The cart's push handle stands on two upright posts that must come off for shipping. Design the piece that holds the foot of each post on the frame.

The frame member below is a 50 mm square steel tube, its corners rounded to 6 mm radius, with its top face level; take that face as datum. The post is steel pipe of 33.7 mm outside diameter. It stands on the datum, centred on the tube, and has a 9 mm cross hole for an M8 bolt 30 mm up, square to the push. The hands push 760 mm above the datum, with up to 150 N on each post.

It lives in wet, dusty plant halls. We need 50 a year, two for each cart.

The push gives 150 N x 0.76 m = 114 N m at the foot. A short length of pipe round the post takes that as a couple over its height, so the bolt only keeps the post from lifting or turning.

I saw it from 42.4 x 4 mm S235 pipe. Its 34.4 mm bore leaves 0.7 mm on the post's diameter, enough for paint and for easy removal, but only at nominal size. Pipe may be 0.5 mm off in outside diameter and 10% in wall, and welded pipe has a bead inside, so the post may not go in. Before welding, any tighter bore must be turned out to 0.7 mm over the post as measured. The section at the weld has a modulus of about 4,240 mm³, so the stress is 27 MPa. The outside also stays 3.8 mm inside the frame tube's sides. It overhangs the 38 mm flat of the tube's top by 2.2 mm a side, where the rounded corners leave a gap of up to 0.4 mm; the weld can bridge that.

The socket is 60 mm high, with the 9 mm cross hole at mid-height, so there is as much pipe above the bolt as below it. Both ends are plain saw cuts, the lower one notched for the drain. S235 welds to the frame without preheating and is painted with it.

The foot has a drain. Without one, water that runs in round the post would stand up to 25.5 mm deep, to the lower edge of the bolt hole, and rust both pipes. The drain is a notch 8 mm wide and 6 mm high, under one end of the bolt hole, where the push hardly stresses it: it takes only 0.2% off the modulus. The weld runs all round but for that notch. The narrow gap round the post still stays damp for a while, and there the paint has to keep the rust off.

The model, in build123d:

```python
"""Handle socket."""

from build123d import *

Y = Vector(0, 1, 0)
Z = Vector(0, 0, 1)
CUT = Mode.SUBTRACT
CLEAR = {3: 3.4, 4: 4.5, 5: 5.5, 6: 6.6, 8: 9, 10: 11, 12: 13.5}
SOCKET_D = 42.4
SOCKET_WALL = 4
SOCKET_H = 60
SOCKET_BOLT_Z = 30
SOCKET_DRAIN = (8, 6)  # width and height of the notch in the foot


def rod(d, start, way, length, mode=Mode.ADD):
    with Locations(Plane(origin=start, z_dir=way)):
        Cylinder(d / 2, length, align=(Align.CENTER, Align.CENTER, Align.MIN), mode=mode)


def drill(d, spots, way, depth):
    with Locations(*[Plane(origin=spot, z_dir=way) for spot in spots]):
        Cylinder(d / 2, depth, align=(Align.CENTER, Align.CENTER, Align.MIN), mode=CUT)


with BuildPart() as socket:
    rod(SOCKET_D, (0, 0, 0), Z, SOCKET_H)
    drill(SOCKET_D - 2 * SOCKET_WALL, [(0, 0, 0)], Z, SOCKET_H)
    drill(CLEAR[8], [(0, -SOCKET_D / 2, SOCKET_BOLT_Z)], Y, SOCKET_D)
    Box(SOCKET_DRAIN[0], SOCKET_D, SOCKET_DRAIN[1], align=(Align.CENTER, Align.MAX, Align.MIN), mode=CUT)  # through one wall, under the bolt hole; the weld leaves it open

result = socket.part
```
